An angle encoder's glass disc, 80 mm across with a 30 mm bore and 2 mm thick, must turn with a 20 mm steel shaft and run true to 0.005 mm. Heights count from the outer face of the shaft's bearing, whose inner ring is 23.8 mm across on one axis and 27 mm on the other; the part must also clamp that ring. The shaft ends at 11.7 mm, with three M3 threads and a 2 mm dowel on a 7 mm radius. The disc's underside lies at 10.5 mm. A fixed ring with a 32 mm bore surrounds the shaft up to 2 mm, and a fixed bridge crosses at 21 mm. An 8 mm slip ring capsule stands out of the shaft's bore to 19 mm and must be held. Range -20 to 50 °C, sealed housing; 600 a year.

Everything here is round about one axis, so the hub is turned from bar, in stainless 303, which won't shed rust near the glass.

It sits over the shaft like a cap, with a bore of 20.03 mm. Its inner floor is at 12 mm, 0.3 mm above the shaft's end. The three screws therefore pull its nose onto the bearing's inner ring and not onto the shaft. The nose is 23.6 mm across, to suit the smaller ring, and widens from 1 mm up, still 3 mm clear of the fixed ring.

A 40 mm flange carries the disc at 10.5 mm. The spigot above it is 29.9 mm, which leaves 0.1 mm to shift the disc true under a microscope while its cement sets. A turned sliding fit wouldn't centre to 0.005 mm. Nor does the hub's own fit on the shaft: with 0.03 mm of play, it can sit 0.015 mm off the axis. So the hub is screwed to its shaft first, and the disc is trued and cemented there, while the shaft turns in its bearings. A hub that has been taken off must be trued again before its screws are tightened. Between steel and glass, 40 K of cooling changes that gap by only about 0.01 mm.

The rim goes on to 20 mm, 1 mm below the bridge. An M3 thread through it takes a set screw that holds the capsule.

The model, in build123d:

```python
"""Circle hub. Once it is screwed to its shaft, the code disc is centred on the shaft's axis to 0.005 under a microscope while its cement sets."""

from math import cos, radians, sin
from typing import NamedTuple
from build123d import *

class Holes(NamedTuple):
    """Equal holes in one face. With a pitch they are tapped."""
    face: Plane
    at: list
    d: float
    depth: float
    pitch: float = 0
    through: bool = False
    reamed: bool = False


def polar(r, angle):
    return (r * cos(radians(angle)), r * sin(radians(angle)))


def circle_of(r, count, start=0):
    return [polar(r, start + 360 * k / count) for k in range(count)]


def above(z):
    return Plane.XY.offset(z)


def facing(r, angle, centre=(0, 0)):
    """A face that looks away from an upright axis, r from it; its y is the piece's z."""
    return Plane(Vector(centre) + Vector(polar(r, angle)), x_dir=polar(1, angle + 90), z_dir=polar(1, angle))


PRESS = 0.02  # the holes of pressed pins are reamed so much under size
SHAFT_D, SHAFT_BORE, SHAFT_END = 20, 8, 11.7
CIRCLE_Z = 10.5
CIRCLE_BORE = 30
HUB_L = 15
SLIP_Z = 20
END_TAPS = Holes(above(SHAFT_END), circle_of(7, 3, 90), 3, 7, 0.5)
END_DOWEL = Holes(END_TAPS.face, [polar(7, 270)], 2 - PRESS, 3.5, reamed=True)
END_HOLES = Holes(above(HUB_L), END_TAPS.at, 3.4, 3, through=True)
END_PIN = Holes(END_HOLES.face, END_DOWEL.at, 2.1, END_HOLES.depth, through=True)
SLIP_TAP = Holes(facing(CIRCLE_BORE / 2, 30), [(0, 17.3)], 3, 5, 0.5, True)


def outline(points, plane=Plane.XY, radius=0):
    """A polygon; a point's third number, or else radius, rounds that corner."""
    flat = [p[:2] for p in points]
    if sum(a[0] * b[1] - a[1] * b[0] for a, b in zip(flat, flat[1:] + flat[:1])) < 0:
        flat.reverse()
    with BuildSketch() as sketch:
        Polygon(*flat, align=None)
        for x, y, *own in points:
            if r := own[0] if own else radius:
                fillet(sketch.vertices().sort_by_distance((x, y, 0))[0], r)
    return plane * sketch.sketch


def discs(d, plane=Plane.XY, at=((0, 0),)):
    with BuildSketch(plane) as sketch:
        with Locations(*at):
            Circle(d / 2)
    return sketch.sketch


def turn(*profile, mode=Mode.ADD):
    """Revolves a profile of (radius, z) about the z axis."""
    revolve(outline(profile, Plane.XZ), Axis.Z, mode=mode)


def drill(*groups):
    """Threads are plain, at their major diameter; the drill of a blind one goes three pitches deeper."""
    cuts = []
    for holes in groups:
        steps = [(holes.d, holes.depth)]
        if holes.pitch and not holes.through:
            steps.append((holes.d - holes.pitch, holes.depth + 3 * holes.pitch))
        elif holes.reamed and not holes.through:
            steps.append((holes.d - 0.08, holes.depth + 1))
        cuts += [extrude(discs(d, holes.face, holes.at), -depth, mode=Mode.PRIVATE) for d, depth in steps]
    add(cuts, mode=Mode.SUBTRACT)


def shaft_cap_bore():
    """The inside of a hub that sits on the end of a shaft, from the top down."""
    r = SHAFT_D / 2 + 0.015
    return (SHAFT_BORE / 2, HUB_L), (SHAFT_BORE / 2, HUB_L - 3), (r, HUB_L - 3), (r, 0.4), (r + 0.4, 0)


r = CIRCLE_BORE / 2 - 0.05
with BuildPart() as hub:
    turn(*shaft_cap_bore(), (11.8, 0), (11.8, 1), (14, 3), (14, 7.5), (20, 7.5), (20, CIRCLE_Z), (r, CIRCLE_Z), (r, SLIP_Z - 0.5), (r - 0.5, SLIP_Z), (10.5, SLIP_Z), (10.5, HUB_L))
    drill(END_HOLES, END_PIN, SLIP_TAP)

result = hub.part
```
